- Body-side half of a walking toy's left leg, sculpted as armour. The leg swings 7.2° each way.
- Datum: x backward, y up from the floor, z toward the body from the joint plane.
- Hip: fixed 4 mm rod at (5, 159). The drive box's boss ends at z 15.4, and a clip on the rod at z −0.1.
- Crank pin: 6 across, circling (5, 135) at 3 mm radius, from z 10 to 15.8. It may push with 167 N.
- A fixed 3 mm rod passes through at (−12, 154). From it a link hangs inside the leg, z −5 to 5, down to the foot at (−12, 26); it bows forward to x −21 round the knee's screw post.
- Foot: a tongue 20 wide, centred on the joint plane, pivots at (5, 31) on a 5.85 bore.
- Outer half: screw holes with recesses 4.6 across at (21, 136), (−7.5, 99.5) and the ankle; a second bearing on the hip rod, z −1.3 to −9.5.
- Room: z 15.8 beside the pelvis, above y 115; z 30 below. The pelvis's belt overhangs the leg from y 166.5 up.
- A sideways push puts 3.3 N m on the hip.
- 100,000 a year.

Four things move against this shell, so I settle their openings first and then wrap the armour round them in 1.5 mm ABS.

The crank pin swings the leg but also rises and falls 3 mm, so it runs in an upright slot, 6.15 wide and 13.2 long, with 0.6 mm spare at each end. A collar 1.5 thick deepens the slot to about 5 mm, to spread the 167 N.

At the hip a ribbed boss runs from the joint plane to z 15.2. That fills the space between drive box and clip with 0.3 mm of float. Its 4.12 bore is parallel for only 3 mm and drafted both ways from there.

The 3 mm rod stands still while the leg swings about a point 17.7 mm away, so it appears to move 2.2 mm each way. Its hole is about 5.5 by 8.9 in the wall.

The ankle's screw post is also the pivot: 5.2 at its tip, it crosses the whole tongue. Recesses from outside core out the thick knee and ankle bosses.

The part in build123d (millimetres):

```python
"""Leg inner left. Drawn as the right leg's half, with z toward the body, and mirrored at the end: the result lies on -Z, so the brief's z is -z there."""

import math
from functools import cache
from build123d import *

WALL = 1.5
RIB = 1.1
DRAFT = 1.2
PIN_DRAFT = 0.6
LEAD_IN = 0.3
SCREW = dict(d=2.6, length=8, head=4.9, head_h=2.2, pilot=2.0, post=5.2, seat=3.0)
SPIGOT_H = 0.9  # each post enters the foot of the well opposite, and locates the halves
HIP = (5, 159)  # x, y
ANKLE = (HIP[0], 31)
LINK_OFFSET = (-17, -5)  # from the hip rod to the 3 mm rod
CRANK = (HIP[0], 135)
THROW = 3
ROD_D = 3
HIP_ROD_D = 4
ROD_BOSS_D = 7.6
CRANK_PIN_D = 6
THIGH = [(-12.4, 164), (-27.5, 155), (-30, 135), (-26, 115), (-24.5, 96), (-22, 64, 6), (7, 64, 6), (6.5, 104), (24, 117), (30, 136), (27, 155), (15, 165.2)]
THIGH_H, THIGH_SIDE = 15.2, (-18, 18, 121, 147)
THIGH_CAP = [(-34, 151.5), (-14, 155), (10, 156), (36, 152), (36, 170), (-34, 170)]
THIGH_VENTS, VENT_W, VENT_H = (127.6, 136, 144.4), 4.2, 7.2
KNEE = (-7.5, 99.5)
BOSS_D = 10
KNEE_BOSS_H = 19.4
ANKLE_BOSS_H = 24.4
THIGH_SCREW = (21, 136)
KNEE_GUARD = [(-40.6, 111, 1.5), (-38.6, 95.5, 2), (-30, 82, 3), (-16, 84, 4), (-17, 98, 5), (-26, 105, 12)]
KNEE_GUARD_H, KNEE_GUARD_SIDE = 14, (-23, -20, 92, 95.5)
KNEE_TONGUE = [(-40.4, 97, 1.5), (-39.8, 82, 20), (-36, 69.4, 1), (-24, 69, 2), (-22, 97, 3)]
KNEE_TONGUE_H, KNEE_TONGUE_SIDE = 11.6, (-28.5, -26, 89, 93)
CUFF = [(-34.4, 62), (-32, 91), (-22, 96.5), (-9, 91.5, 0), (-4, 85, 6), (9, 86.4, 2), (11, 62, 2)]
CUFF_H = 19
CUFF_FACETS = [((-34, 62, 8.5), (-31.5, 91, 13), (-22, 94, 17.6)), ((-20, 92, 18.8), (5, 86, 18.6), (-20, 70, 15.6)), ((2, 86, 18.6), (2, 64, 15.6), (12, 84, 9))]
SHIN = [(-33, 35.6), (-4, 28.4), (10, 26.4, 3), (20, 28, 4), (20, 42, 10), (11, 76, 3), (-31, 76), (-36.4, 59.4), (-36, 50)]
SHIN_H = 20
SHIN_FACETS = [((-36.4, 59.4, 9.8), (-33, 36, 17.2), (-14, 58, 18.6)), ((-14, 34, 19.6), (10, 34, 19.6), (-14, 72, 16.4)), ((11, 30, 19.4), (6, 70, 16.4), (20, 34, 13))]
SHIN_TRIM = [(-33.7, 35.2), (-30, 34.4), (-32, 59.4), (-37.1, 59.4), (-36.7, 50)]
SHIN_ARCH = [(20, -1), (20, 14.4), (35, 14), (50.4, 9.4), (50.6, -1)]  # height, half width
CALF = [(-17, 46), (-6, 34), (14, 35), (27, 45), (26, 64), (13, 79), (-5, 78), (-17, 65)]
CALF_H, CALF_SIDE = 24.6, (-5, 7, 48, 62)
CALF_WHEEL_R, CALF_FLOOR = 13.5, 22.6
CALF_HUB = (1, 55.5)
ANKLE_GAP, ANKLE_MOUTH = 10.4, (-31, 15.5)


def slope(degrees):
    return math.tan(math.radians(degrees))


def polar(centre, radius, degrees):
    return centre[0] + radius * math.cos(math.radians(degrees)), centre[1] + radius * math.sin(math.radians(degrees))


def oblong(x, y, w, h):
    return [(x - w / 2, y - h / 2), (x + w / 2, y - h / 2), (x + w / 2, y + h / 2), (x - w / 2, y + h / 2)]


def sector(centre, inner, outer, middle, span):
    return [polar(centre, inner, middle + span * 0.35), polar(centre, inner, middle - span * 0.35), *(polar(centre, outer, middle + span * k) for k in (-0.5, 0, 0.5))]


def stroke(line, width):
    """The outline of a line of some width."""
    ways = [(Vector(b) - Vector(a)).normalized() for a, b in zip(line, line[1:])]
    sides = [(a + b).cross(Vector(0, 0, 1)) * (width / 2 / (1 + a.dot(b))) for a, b in zip([ways[0], *ways], [*ways, ways[-1]])]
    return [(p[0] + s.X, p[1] + s.Y) for p, s in zip(line, sides)] + [(p[0] - s.X, p[1] - s.Y) for p, s in zip(line, sides)][::-1]


def corners(points, inset):
    """Each corner of an outline moved in by inset, with the way in and the way out of it, anticlockwise."""
    if sum(a[0] * b[1] - a[1] * b[0] for a, b in zip(points, [*points[1:], points[0]])) < 0:
        points = points[::-1]
    spots = [Vector(p[0], p[1]) for p in points]
    for k, point in enumerate(points):
        come, go = (spots[k] - spots[k - 1]).normalized(), (spots[(k + 1) % len(spots)] - spots[k]).normalized()
        yield point, spots[k] + Vector(0, 0, 1).cross(come + go) * (inset / (1 + come.dot(go))), come, go


def ring(points, z=0, inset=0, r=0, wall=0):
    """The outline as a wire at height z, moved in by wall + inset. A corner without a radius of its own takes r."""
    drawn, moved = list(corners(points, 0)), list(corners(points, wall + inset))
    room = lambda row, k: 0.47 * min((row[k][1] - row[k - 1][1]).length, (row[k][1] - row[(k + 1) % len(row)][1]).length)
    ends, edges = [], []
    for k, (point, spot, come, go) in enumerate(moved):
        turn = math.atan2(come.cross(go).Z, come.dot(go))
        half, sign, radius = math.tan(abs(turn) / 2), math.copysign(1, turn), point[2] if len(point) > 2 else r
        spot += Vector(0, 0, z)
        if radius == 0 or half < 0.02 or min(radius, room(drawn, k) / half) - sign * wall < 0.25:
            ends.append((spot, spot))
            continue
        radius = min(max(min(radius, room(drawn, k) / half) - sign * (wall + inset), 0.15), room(moved, k) * 1.04 / half)
        ends.append((spot - come * radius * half, spot + go * radius * half))
        edges.append((k, Edge.make_three_point_arc(ends[-1][0], spot + (go - come).normalized() * radius * (math.hypot(1, half) - 1), ends[-1][1])))
    edges += [(k + 0.5, Edge.make_line(ends[k][1], ends[(k + 1) % len(ends)][0])) for k in range(len(ends))]
    return Wire([edge for _, edge in sorted(edges, key=lambda e: e[0])])


def solids(*shapes):
    return [s for shape in shapes if shape for s in (solids(*shape) if isinstance(shape, (list, tuple)) else shape.solids())]


def union(*shapes):
    first, *rest = solids(*shapes)
    return Part(solids(first.fuse(*rest) if rest else first))


def facet(points):
    """The plane through three points, facing the pull."""
    a, b, c = map(Vector, points)
    normal = (b - a).cross(c - a)
    return Plane(a, z_dir=normal if normal.Z > 0 else -normal)


def pad(points, top, wall=0, base=0, r=0, draft=DRAFT, bevel=None, facets=(), edge=0):
    """A drafted block. bevel: (in, down) at its top; facets: planes that slice it; edge: radius of the edges that result."""
    low, high = base - (wall > 0), top - wall
    levels = [(low, (low - base) * slope(draft)), (high, (high - base) * slope(draft))]
    if bevel and (knee := top - bevel[1] - wall * math.tan(math.atan2(*bevel) / 2)) < high - 0.2:
        lean = (knee - base) * slope(draft)
        levels[1:] = [(knee, lean), (high, lean + (high - knee) * bevel[0] / bevel[1])]
    block = Solid.make_loft([ring(points, z, inset, r, wall) for z, inset in levels], ruled=True)
    for plane in facets:
        block = block.split(facet(plane).offset(-wall), Keep.BOTTOM)
    block = solids(block)[0]
    if edge and edge - wall > 0.2:
        meet = lambda e: [f.normal_at(e @ 0.5) for f in block.faces() if any(e.is_same(own) for own in f.edges())]
        block = block.fillet(edge - wall, [e for e in block.edges() if (e @ 0.5).Z > low + 0.01 and (n := meet(e))[0].get_angle(n[-1]) > 3])
    return block


def pocket(points, floor, top, wall=0, r=0, draft=DRAFT):
    """A recess that widens toward the outside; with a wall, the recess together with that wall."""
    return Solid.make_loft([ring(points, z, (floor - z) * slope(draft), r, -wall) for z in (floor - wall, top)], ruled=True)


def prism(points, low, high, r=0):
    return Solid.extrude(Face(ring(points, low, r=r)), (0, 0, high - low))


def dome(points, top, crown, wall=0, full=1.0, lean=(0, 0, 0, 0)):
    """A sculpted swell, lofted from the outline to the flat crown (x0, x1, y0, y1). full: 0.7 is an ellipse, 2 a rounded box."""
    rim = ring(points, r=60, wall=wall)
    spots = rim.positions([k / 56 for k in range(56)])
    foot = (min(p.X for p in spots), max(p.X for p in spots), min(p.Y for p in spots), max(p.Y for p in spots))
    low, high = -1.0 * (wall > 0), top - wall
    knee = [side + way * (extra + top * slope(2)) for side, way, extra in zip(foot, (1, -1, 1, -1), lean)]
    sections = []
    for t in (0, 0.04, 0.1, 0.19, 0.33, 0.5, 0.67, 0.81, 0.9, 0.96, 1):
        weights = ((1 - t) ** 2, 2 * full * t * (1 - t), t * t)
        x0, x1, y0, y1, z = (sum(w * v for w, v in zip(weights, column)) / sum(weights) for column in zip((*foot, low), (*knee, high - 0.15), (*crown, high)))
        place = lambda p: (x0 + (p.X - foot[0]) * (x1 - x0) / (foot[1] - foot[0]), y0 + (p.Y - foot[2]) * (y1 - y0) / (foot[3] - foot[2]), z)
        sections.append(Wire([Edge.make_spline([place(p) for p in spots], periodic=True, parameters=list(range(57)))]))
    return Solid.make_loft(sections)


def turned(profile, axis=Axis.Z):
    """A body of revolution, from corners (radius, place along the axis)."""
    out = Vector(0, 0, -1) if abs(axis.direction.Z) < 0.5 else Vector(1, 0, 0)
    return Solid.revolve(Face(Wire.make_polygon([axis.position + out * r + axis.direction * h for r, h in profile])), 360, axis)


def stud(at, d, low, high, draft=PIN_DRAFT):
    """A round pin or hole, d across at low; a positive draft narrows it toward high."""
    far = d / 2 - abs(high - low) * slope(draft)
    plane = Plane((at[0], at[1], low), z_dir=(0, 0, high - low))
    return Solid.make_cone(d / 2, far, abs(high - low), plane) if draft else Solid.make_cylinder(d / 2, abs(high - low), plane)


def peg(at, d, root, tip, draft=PIN_DRAFT):
    """A stud with a lead-in chamfer at its tip."""
    far, edge = d / 2 - abs(tip - root) * slope(draft), tip - math.copysign(LEAD_IN, tip - root)
    return turned([(0, root), (d / 2, root), (far, edge), (far - LEAD_IN, tip), (0, tip)], Axis((*at, 0), (0, 0, 1)))


def mouth(at, d, z, out):
    """The lead-in chamfer of a hole that opens at z, toward +Z or -Z."""
    return stud(at, d - 0.2, z - out * (LEAD_IN + 0.1), z, -45)


def rib(a, b, low, high, thick=RIB):
    """A rib that hangs from the wall down to low, thick at its tip."""
    return pocket(stroke([a, b], thick), low, high, draft=PIN_DRAFT)


def post(at, screw, z=-2, top=60):
    return stud(at, screw["post"], z, top, -PIN_DRAFT)


def spigot(at, screw, z=0):
    return peg(at, screw["post"] - 0.8, z + 0.5, z - SPIGOT_H, 0)


def pilot(at, screw, depth, z=-SPIGOT_H):
    """A blind hole that opens at z and narrows toward its floor. With a negative depth it runs toward -Z."""
    return stud(at, screw["pilot"] + 0.08, z - math.copysign(0.1, depth), z + depth, 0.55)


def waisted(at, d, low, high, reach=30):
    """A through hole: parallel from low to high, and drafted away from there on both sides."""
    far = d / 2 + reach * slope(PIN_DRAFT)
    return turned([(0, low - reach), (far, low - reach), (d / 2, low), (d / 2, high), (far, high + reach), (0, high + reach)], Axis((*at, 0), (0, 0, 1)))


def hollow(room, *inside):
    """The room of a shell, less the bosses and ribs that stand in it."""
    return solids(room.cut(*solids(*inside)))


LINK_TOP = (HIP[0] + LINK_OFFSET[0], HIP[1] + LINK_OFFSET[1])
LEG_SCREWS = {THIGH_SCREW: 13, KNEE: 13}


@cache
def thigh(wall=0):
    return dome(THIGH, THIGH_H, THIGH_SIDE, wall, full=2, lean=(0, 0, 8, 2))


@cache
def calf(wall=0):
    return dome(CALF, CALF_H, CALF_SIDE, wall, full=1.5)


def shin(wall=0):
    return pad(SHIN, SHIN_H + 1, wall, facets=SHIN_FACETS)


def knee_guard(wall=0):
    return dome(KNEE_GUARD, KNEE_GUARD_H, KNEE_GUARD_SIDE, wall, full=0.8)


def knee_tongue(wall=0):
    return dome(KNEE_TONGUE, KNEE_TONGUE_H, KNEE_TONGUE_SIDE, wall, full=0.85, lean=(0, 0, 11, 0))


def cuff(wall=0):
    return pad(CUFF, CUFF_H + 1, wall, facets=CUFF_FACETS)


@cache
def leg_room(wall=WALL):
    return union(thigh(wall), calf(wall), shin(wall), cuff(wall), knee_guard(wall), knee_tongue(wall)) - stud(CALF_HUB, 2 * CALF_WHEEL_R + 2 * wall, CALF_FLOOR - wall, 30, -DRAFT)


def leg_openings():
    """The three vents of the thigh, and the arch and the mouth that the foot's tongue moves in."""
    vents = [Plane.YZ * prism([(y - VENT_W / 2 - 0.2, -3, 0), (y + VENT_W / 2 + 0.2, -3, 0), (y + VENT_W / 2, VENT_H), (y - VENT_W / 2, VENT_H)], -34, -20, r=2) for y in THIGH_VENTS]
    arch = Plane.YZ * prism(SHIN_ARCH, -42, -28.6)
    gap = pad([(ANKLE_MOUTH[0], 20), (ANKLE_MOUTH[1], 20), (ANKLE_MOUTH[1], 31), (ANKLE_MOUTH[0], 41)], ANKLE_GAP + 1, base=-1)
    return [*vents, arch, gap]


def boss(at, high, low=9):
    """One of the round bosses that stand out of knee and ankle."""
    return turned([(0, low), (BOSS_D / 2 + (high - low) * slope(4), low), (BOSS_D / 2, high - 0.5), (BOSS_D / 2 - 0.5, high), (0, high)], Axis((*at, 0), (0, 0, 1)))


@cache
def leg_skin():
    with BuildPart() as leg:
        add(calf())
        add([pocket(sector(CALF_HUB, 4, CALF_WHEEL_R, angle, 66), CALF_FLOOR, 30, r=1, draft=10) for angle in (45, 135, 225, 315)], mode=Mode.SUBTRACT)
        add([thigh(), shin(), cuff(), knee_guard(), knee_tongue()])
        add(thigh(-0.7) & pad(THIGH_CAP, 20))
        add(shin(-0.8) & pad(SHIN_TRIM, 22))
        add([boss(KNEE, KNEE_BOSS_H), boss(ANKLE, ANKLE_BOSS_H, ANKLE_GAP)])
        add(leg_openings(), mode=Mode.SUBTRACT)
    return leg.part


def hip_boss(low):
    """One of the leg's two bearings on the hip rod, tied to the top and the side of the thigh."""
    return [stud(HIP, HIP_ROD_D + 2.8, low, 20, -PIN_DRAFT), rib((HIP[0], HIP[1] - 6.4), (HIP[0], HIP[1] + 8), low + 0.5, 20, 1.4)]


def crank_slot(wall, low, high):
    length = 2 * THROW + CRANK_PIN_D + 1.2
    return Solid.make_loft([ring(oblong(*CRANK, CRANK_PIN_D + 0.15, length), z, -(z - low) * slope(PIN_DRAFT), 1.9, -wall) for z in (low, high)], ruled=True)


@cache
def make_leg_inner_right():
    with BuildPart() as leg:
        add(leg_skin())
        add(stud(HIP, ROD_BOSS_D, 6, THIGH_H))
        inside = [post(at, SCREW) for at in LEG_SCREWS]
        inside += [*hip_boss(0), crank_slot(1.5, 10, 16)]
        add(hollow(leg_room(), inside), mode=Mode.SUBTRACT)
        add([stud(ANKLE, SCREW["post"] + 2.4, ANKLE_GAP, ANKLE_BOSS_H - 1, -PIN_DRAFT), post(ANKLE, SCREW, -ANKLE_GAP, ANKLE_GAP + 1)])  # the ankle's pivot
        add([*(spigot(at, SCREW) for at in LEG_SCREWS), spigot(ANKLE, SCREW, -ANKLE_GAP)])
        add([*(pilot(at, SCREW, depth) for at, depth in LEG_SCREWS.items()), pilot(ANKLE, SCREW, 13, -ANKLE_GAP - SPIGOT_H)], mode=Mode.SUBTRACT)
        add([stud(KNEE, SCREW["head"] + 0.5, 14, 30, -PIN_DRAFT), stud(ANKLE, SCREW["head"] + 0.2, ANKLE_GAP + 2.2, 30, -PIN_DRAFT), stud(ANKLE, 2.2, 3.5, ANKLE_GAP + 3, -PIN_DRAFT)], mode=Mode.SUBTRACT)
        add([waisted(HIP, HIP_ROD_D + 0.12, THIGH_H - 4, THIGH_H - 1, 12), mouth(HIP, HIP_ROD_D + 0.12, THIGH_H, 1), crank_slot(0, 9.9, 16), pocket(oblong(*LINK_TOP, ROD_D + 2.2, ROD_D + 5.6), 7, 20, r=2)], mode=Mode.SUBTRACT)
    return leg.part


part = make_leg_inner_right()

with BuildPart() as other:
    add(part)
    mirror(about=Plane.XY, mode=Mode.REPLACE)

result = other.part
```
